Background: on a small push-along toy, each wheel's rim must be joined to the end of a steel axle so that both turn together, with a neat hub to look at. Sizes are along the axle from the wheel's middle plane, outward positive.

- Rim: a plain bore of 3.58 mm from −5.2 to +2.2; its outer hub face is 5.4 mm across. The rim is ABS and must not be stretched hard.
- Axle: 2.0 mm steel, ending at +1.9, with its last 6.5 mm knurled and its end pointed over 0.3 mm.
- The axle housing's face is at −5.55 and must not be rubbed all the time.
- The tyre's side is at +4.9; nothing may stand beyond it.
- A 90 N pull outward on the rim must not free it.
- Four per toy, 240,000 a year.

One moulded piece can do the joining and the dressing: a sleeve through the rim with a head outside. Acetal is tough enough to stay stretched on a knurl and slides well if it touches the housing.

The sleeve is 3.6 mm across, just 0.02 mm over the rim's bore, because the axle will spread it further. Its own bore is 1.92 mm, so the 2 mm axle is 0.08 mm tight, a stretch of about 4%. Under 90 N the 6.2 mm of full knurl sees 90 / (π × 2 × 6.2) = 2.3 MPa of shear.

The head is 4.4 mm across and 0.8 mm thick. It overlaps the rim's bore by 0.4 mm all round, so the rim bears on it at about 18 MPa in the pull and can't pass, even if its fit is loose.

The bore is blind and stops at the axle's end, which sets the pressing depth and hides the steel. A 0.3 mm lead-in starts the axle. The sleeve ends at −5.2, 0.35 mm clear of the housing.

The model, in OpenSCAD:

```openscad
// Hub cap.

$fn = 96;

TRACK = 41;
AXLE_D = 2;
CAP_D = 4.4;
CAP_H = 0.8;
SLEEVE_D = 3.6;
SLEEVE_IN = 5.2;
AXLE_X = 22.4;
TIGHT = 0.08;
HUB_OUT = 2.2;

bore = (AXLE_D - TIGHT) / 2;
sleeve = SLEEVE_D / 2;
top = HUB_OUT + CAP_H;
floor_z = AXLE_X - TRACK / 2;

// Quarter arc about c, counterclockwise from angle start
function quarter(c, r, start) =
    let (n = $fn / 4)
    [for (i = [0:n]) c + r * [cos(start + 90 * i / n), sin(start + 90 * i / n)]];

module cap() {
    rotate_extrude()
        polygon(concat(
            [
                [0, floor_z],
                [bore, floor_z],
                [bore, 0.3 - SLEEVE_IN],
                [bore + 0.15, -SLEEVE_IN]
            ],
            quarter([sleeve - 0.25, 0.25 - SLEEVE_IN], 0.25, -90),
            [
                [sleeve, HUB_OUT],
                [CAP_D / 2, HUB_OUT]
            ],
            quarter([CAP_D / 2 - 0.3, top - 0.3], 0.3, 0),
            [
                [0.9, top],
                [0.7, top - 0.15],
                [0, top - 0.15]
            ]
        ));
}

cap();
```
